- The driven wheel of a wrist's roll axis. It also carries everything beyond that axis.
- Datum: the roll axis and the wheel's rear face.
- Hub shaft: 17.8 mm pilot; a 29 mm flange seats 3.5 mm in front of the datum with four M3 screws on a 23.6 mm circle.
- Drive: a 0.45 mm wire rope on a 52 mm radius, 5.8 mm in front of the datum. Its capstan stands beside the rim. Both rope ends are wound on 13.5 mm pegs, each clamped by an M3 screw.
- Turns ±115°; a 3 mm stop pin stands out to the rear at 16.3 mm radius.
- Link to the next axis: 25 mm wide, its end face 42 mm from the axis opposite the capstan, with two M4 screws 14 mm apart, 7.5 mm in front of the datum. A 2.2 mm cable runs from the circuit board into the link between these screws.
- Pitch motor, which drives the next axis: 26 mm in diameter, it lies across the front from the link's end face toward the capstan, its centre line 26.2 mm in front of the datum. It reaches to 13.2 mm in front of the datum, and the lid is slotted for it.
- Carries a 52 × 20 mm circuit board inside; a flat lid closes the front.
- 100 N may act at the handle, 142 mm in front. The wheel's own inertia is felt. 60 a year.

Strength is needed at the link, and lightness everywhere else. The wheel is milled from 7075 as a shallow pan, 13.5 mm deep plus its 1.5 mm lid, with a 1.5 mm floor and a 2.5 mm rim. Track, pocket and pilot are cut in one set-up, so the rope's tension stays even through the turn.

The link enters a notch and meets a solid block 30 mm wide. From 100 N the screws see about 13 N m, at worst on the 6 mm lever from them to the block's front edge, or 1.1 kN each, which an M4 holds. The block is in one piece with a raised ring round the hub, because the thin floor alone would bend. On both sides of the block the rim is cut down to a 3.5 mm floor to let the rope in, so it is the ring that carries the load.

The rope leaves the rim 149° to each side of the capstan, so 34° of it still lies on the rim at either stop. There it bends round a horn of 4.5 mm radius to its peg, which spares it a sharp corner. Studs on the floor hold the pegs and the board.

The model, in CadQuery:

```python
"""Roll disc. z = 0 is the rear face and the front lies toward -z; x points from the roll axis to the capstan."""

import math
import cadquery as cq

PITCH = {2: 0.4, 2.5: 0.45, 3: 0.5, 4: 0.7, 5: 0.8, 6: 1}  # ISO 261 coarse
LEAD_IN = 0.3
TIGHT = -0.02
SHEET = 1.5
WRIST_DRUM = 52
WRIST_RISE = 0.3
DISC_A = -82
DISC_T = 15
HUB_D = 39
HUB_FLOOR = 3.5
HUB_FLANGE = 29
HUB_CIRCLE = 23.6
HUB_PILOT = 17.8
GROOVE_R = 16.3
STOP_PIN = 3
PITCH_SEAT = -42
LINK_H = 25
LINK_SCREWS = [(-74.5, -7), (-74.5, 7)]
DISC_SCREWS = [(47.5, 60), (47.5, -60), (47.5, 149), (47.5, -149)]  # radius, angle
DISC_BLOCK, DISC_BLOCK_W, DISC_WAY, MOTOR_RELIEF = -28, 30, 5.2, 0.6  # the link's seat, in one with the hub's ring, the cable's way through it, and the relief for the pitch motor
JUNCTION_ANGLE = -25
JUNCTION_R = 30
JUNCTION_HOLES = [(20, 5), (-10, 5)]
ROLL_ANCHORS = (-149, (-24.5, -27), 149, (-24.5, 27))
WRIST_HORN = 4.5
WINDOW_W = 3.2
PEG_SEAT = 3.5
ANCHOR_H = 6.5
ANCHOR_D = 6
PEG_D = 13.5


def polar(radius, angle):
    return radius * math.cos(math.radians(angle)), radius * math.sin(math.radians(angle))


def turned(point, angle):
    """A point turned about the origin."""
    c, s = polar(1, angle)
    return point[0] * c - point[1] * s, point[0] * s + point[1] * c


def bolt_circle(d, count):
    return [polar(d / 2, 180 / count + 360 * k / count) for k in range(count)]


def level(z):
    return cq.Workplane("XY", origin=(0, 0, z))


def end(x):
    """Workplane with coordinates (y, z), facing +x."""
    return cq.Workplane("YZ", origin=(x, 0, 0))


def block(x0, x1, y0, y1, z0, z1):
    return cq.Workplane("XY").box(x1 - x0, y1 - y0, z1 - z0, centered=False).translate((x0, y0, z0))


def bosses(plane, points, d, height):
    return plane.pushPoints(points).circle(d / 2).extrude(height)


def tapped(plane, points, size, depth):
    """A blind thread with the tap drill's run-out under it."""
    return bosses(plane, points, size, depth).union(
        bosses(plane, points, size - PITCH[size], depth + 2 * PITCH[size])
    )


ROLL_PIN = 180
HUB_SCREWS = bolt_circle(HUB_CIRCLE, 4)
JUNCTION_SCREWS = [turned((-x, JUNCTION_R + y), JUNCTION_ANGLE) for x, y in JUNCTION_HOLES]
HORNS = [polar(WRIST_DRUM - WRIST_HORN, angle) for angle in ROLL_ANCHORS[::2]]
PEGS = ROLL_ANCHORS[1::2]

lid, screws = SHEET - DISC_T, [polar(*p) for p in DISC_SCREWS]
side = screws[2][1]

pocket = (
    level(lid)
    .circle(WRIST_DRUM - 2.5)
    .extrude(-lid - SHEET)
    .cut(block(-WRIST_DRUM, DISC_BLOCK, -DISC_BLOCK_W / 2, DISC_BLOCK_W / 2, lid, -SHEET))
    .cut(bosses(level(lid), screws[:2], 6.4, -lid - SHEET))
    .cut(bosses(level(lid), HORNS, 2 * WRIST_HORN, -lid - SHEET))
    .cut(block(-WRIST_DRUM, PITCH_SEAT + 5, -side, side, lid, -SHEET))
    .edges("|Z")
    .fillet(2.6)
)

# carries the link's loads to a ring round the shaft's flange
bridge = (
    level(0)
    .circle(HUB_D / 2)
    .extrude(-ANCHOR_H)
    .union(block(DISC_BLOCK - 3, 0, -DISC_BLOCK_W / 2, DISC_BLOCK_W / 2, -ANCHOR_H, 0))
    .edges("|Z")
    .filter(lambda e: DISC_BLOCK < e.Center().x < 0)
    .fillet(6)
)

wheel = (
    level(0)
    .circle(WRIST_DRUM + WRIST_RISE)
    .extrude(-SHEET)
    .union(level(0).circle(WRIST_DRUM).extrude(lid))
    .cut(pocket)
    .union(bridge)
    .cut(bosses(level(lid), [(0, 0)], HUB_FLANGE + 0.5, -lid - HUB_FLOOR))
)

# the notch's corners are relieved for the link
wheel = wheel.cut(
    block(-2 * WRIST_DRUM, PITCH_SEAT, -LINK_H / 2 - 0.02, LINK_H / 2 + 0.02, -DISC_T, 0)
).cut(bosses(level(0), [(PITCH_SEAT - 1, way * (LINK_H / 2 - 1)) for way in (-1, 1)], 3.2, -DISC_T))

wheel = wheel.cut(block(PITCH_SEAT, DISC_BLOCK, -DISC_WAY / 2, DISC_WAY / 2, lid, -ANCHOR_H))
wheel = wheel.cut(block(PITCH_SEAT, DISC_BLOCK, -DISC_WAY, DISC_WAY, lid, lid + MOTOR_RELIEF))  # clears the pitch motor

# two slots through the rim; on the rope's side the rim runs smoothly into the horn
for angle, way in zip(ROLL_ANCHORS[::2], (-1, 1)):
    room = block(
        -WRIST_DRUM, DISC_BLOCK, *sorted((way * DISC_BLOCK_W / 2, way * side)), lid, -HUB_FLOOR
    )
    window = block(
        WRIST_DRUM - 2 * WRIST_HORN,
        WRIST_DRUM + 3,
        *sorted((way * 0.3, way * (WRIST_HORN + WINDOW_W))),
        lid,
        -HUB_FLOOR,
    ).rotate((0, 0, 0), (0, 0, 1), angle)
    horn = bosses(
        level(lid), [polar(WRIST_DRUM - WRIST_HORN, angle)], 2 * WRIST_HORN, -lid - HUB_FLOOR
    )
    wheel = wheel.cut(room.union(window).cut(horn))

# the seats and tapped studs of the rope's two pegs, and the junction's studs
wheel = (
    wheel.union(bosses(level(-SHEET), PEGS, PEG_D, SHEET - PEG_SEAT))
    .union(bosses(level(-SHEET), PEGS, ANCHOR_D, SHEET - ANCHOR_H))
    .cut(tapped(level(-ANCHOR_H), PEGS, 3, 4.1))
    .union(bosses(level(0), JUNCTION_SCREWS, ANCHOR_D, -ANCHOR_H))
    .cut(tapped(level(-ANCHOR_H), JUNCTION_SCREWS, 2, 4.2))
)

# the seat for the hub shaft, and the hole of its stop pin
wheel = (
    wheel.copyWorkplane(cq.Workplane(cq.Plane((0, 0, -HUB_FLOOR), (1, 0, 0), (0, 0, -1))))
    .pushPoints([(0, 0)])
    .cskHole(HUB_PILOT, HUB_PILOT + 2 * LEAD_IN, 90, HUB_FLOOR)
    .cut(bosses(level(0), HUB_SCREWS, 3, -HUB_FLOOR))
)
wheel = (
    wheel.copyWorkplane(level(0))
    .pushPoints([polar(GROOVE_R, ROLL_PIN)])
    .cskHole(STOP_PIN + TIGHT, STOP_PIN + TIGHT + 2 * LEAD_IN, 90, HUB_FLOOR)
    .cut(bosses(level(lid), [polar(GROOVE_R, ROLL_PIN)], 2 * STOP_PIN, -lid - HUB_FLOOR))
)

wheel = wheel.cut(tapped(level(lid), screws, 2, 5.2))
wheel = wheel.cut(tapped(end(PITCH_SEAT), [(z, DISC_A - a) for a, z in LINK_SCREWS], 4, 10.6))

result = wheel
```
